Hang a roller conveyor's gearmotor from the conveyor's last leg. Datums are the leg's end face, which is 50 mm wide, and the floor.

The motor's axis lies 155 mm beyond the end face and 438 mm up, right under the driven roller. The gear head's face stands 40 mm inboard of the leg's inner side. It is 116 mm square, with a 40 mm boss and M8 threads on an 80 mm square. A belt guard's two M5 spacers screw in from the other side, 66 mm to the left and right of the axis and 20 mm below it.

The motor weighs 5.2 kg. Its peak torque of 16 Nm acts on a 43 mm pulley, whose belt pulls upward. The conveyor's frame begins at 540 mm. The leg is steel and is painted later. 200 a year.

The gear head's face is 40 mm off the leg's side, so a flat plate would miss the leg. One bend solves it: an 80 mm flange reaches across, and its outer 40 mm lie on the leg's end face for welding.

The belt's two strands differ by 16 / 0.0215 = 744 N, and both pull upward. With the tight strand at about five times the slack one, as is usual for a ribbed belt, together they pull with 1.5 × 744 = 1,116 N. At 155 mm from the leg that bends the web in its own plane with 173 Nm. The web is 175 mm high and 5 mm thick, so this bending gives 6.8 MPa. The flange is the weaker section: the same moment twists its free 40 mm, with about 3 × 173,000 / (175 × 5²) = 119 MPa of shear. S235 yields in shear at about 136 MPa, so it bears this peak, but with little to spare. The web ends 10 mm below the frame.

A 40.5 mm hole centres the boss, and four 9 mm holes take the M8 screws. The 5 mm of S235 also hold the two M5 threads for the guard, so no nuts sit behind the motor's face.

It is laser cut, bent, drilled, tapped and tumbled.

The part in CadQuery (millimetres):

```python
"""Motor plate. Its flange is welded to the conveyor's last leg.
X runs along the conveyor and Z up from the floor; the leg's end face is at X = 2385, its inner side at Y = 185."""

import cadquery as cq

CONV_FAR = 185
CONV_TOP = 620
FRAME_W = 50
FRAME_H = 80
LEG_X = (1040, 2345)
ROLLER_X0 = 980
ROLLER_PITCH = 120
ROLLERS = 14
MOTOR_Z, MOTOR_PLATE_Y, MOTOR_PLATE_T, MOTOR_PLATE_END, MOTOR_PLATE_Z = 438, 145, 5, 2660, 355
MOTOR_BOLTS = 80
MOTOR_X = ROLLER_X0 + (ROLLERS - 1) * ROLLER_PITCH
CLEAR = {3: 3.4, 4: 4.5, 5: 5.5, 6: 6.6, 8: 9, 10: 11, 12: 13.5, 16: 17.5}
GUARD_POSTS = [(-66, -20), (66, -20)]

x = LEG_X[1] + FRAME_H / 2
flange_end = CONV_FAR + FRAME_W - 10
height = CONV_TOP - FRAME_H - 10 - MOTOR_PLATE_Z
inner_x, inner_y = x + MOTOR_PLATE_T, MOTOR_PLATE_Y + MOTOR_PLATE_T
mid_z = MOTOR_PLATE_Z + height / 2

# The bent sheet
plate = (
    cq.Workplane("XY", origin=(0, 0, MOTOR_PLATE_Z))
    .polyline([
        (x, flange_end),
        (x, MOTOR_PLATE_Y),
        (MOTOR_PLATE_END, MOTOR_PLATE_Y),
        (MOTOR_PLATE_END, inner_y),
        (inner_x, inner_y),
        (inner_x, flange_end),
    ])
    .close()
    .extrude(height)
    .edges(cq.selectors.NearestToPointSelector((x, MOTOR_PLATE_Y, mid_z)))
    .fillet(2 * MOTOR_PLATE_T)
    .edges(cq.selectors.NearestToPointSelector((inner_x, inner_y, mid_z)))
    .fillet(MOTOR_PLATE_T)
)

# Holes for the motor's bolts, its shaft and the guard's posts
result = (
    plate.copyWorkplane(cq.Workplane("XZ", origin=(MOTOR_X, MOTOR_PLATE_Y, MOTOR_Z)))
    .rarray(MOTOR_BOLTS, MOTOR_BOLTS, 2, 2)
    .hole(CLEAR[8], MOTOR_PLATE_T)
    .pushPoints([(0, 0)])
    .hole(40.5, MOTOR_PLATE_T)
    .pushPoints(GUARD_POSTS)
    .hole(5, MOTOR_PLATE_T)
)
```
